The same ring is used twice in a small vertical ball screw axis, in an M26 × 1 thread each time. In the carriage it holds a ball nut of 24 mm diameter against a shoulder, with the 12 mm screw passing through; there it has 7 mm of depth before it would stand out. In the end block it clamps the outer rings, 22 mm across, of a bearing pair, while a shaft nut of 18 mm turns inside it. The screw pushes with up to 2.5 kN. The ring is tightened to 15 N m from its outer face, deep in a bore, where only a tubular tool reaches. 400 a year are needed.

Two limits fix the bore. It must clear the 18 mm shaft nut and still press on a bearing ring 22 across. At 19 there is 0.5 of air round the nut and, inside the bearing's 0.3 mm corner, a 1.2 mm wide contact on the bearing.

That leaves about 2.9 mm of solid wall inside the thread, too thin for good spanner holes. A slot 4 wide and 2 deep straight across the face uses the whole wall instead. With 15 N m, each of two lugs pushes about 690 N on 2.9 × 2 mm, or 120 MPa, which this steel bears with a factor of three.

The tightening gives roughly 15 / (0.2 × 0.026) = 2.9 kN, more than the screw's 2.5 kN, so the joint stays closed. The ring is 7 long and ends flush in the carriage. I turn it from free-cutting steel, which threads cleanly, mill the slot and blacken it.

CAD program (CadQuery, mm):

```python
"""Z threaded ring."""

import cadquery as cq

RING_SLOT_WIDE, RING_SLOT_DEEP = 4, 2  # across a threaded ring's face, for the two lugs of a tubular spanner
RING_M, RING_PITCH, RING_BORE, RING_LONG = 26, 1, 19, 7

result = (
    cq.Workplane("XY")
    .circle(RING_M / 2)
    .extrude(RING_LONG)
    .faces("<Z or >Z")
    .edges()
    .chamfer(0.7 * RING_PITCH)
    .faces(">Z")
    .workplane()
    .hole(RING_BORE)
    .faces(">Z")
    .workplane(origin=(0, 0, RING_LONG))
    .rect(2 * RING_M, RING_SLOT_WIDE)
    .cutBlind(-RING_SLOT_DEEP)
)
```
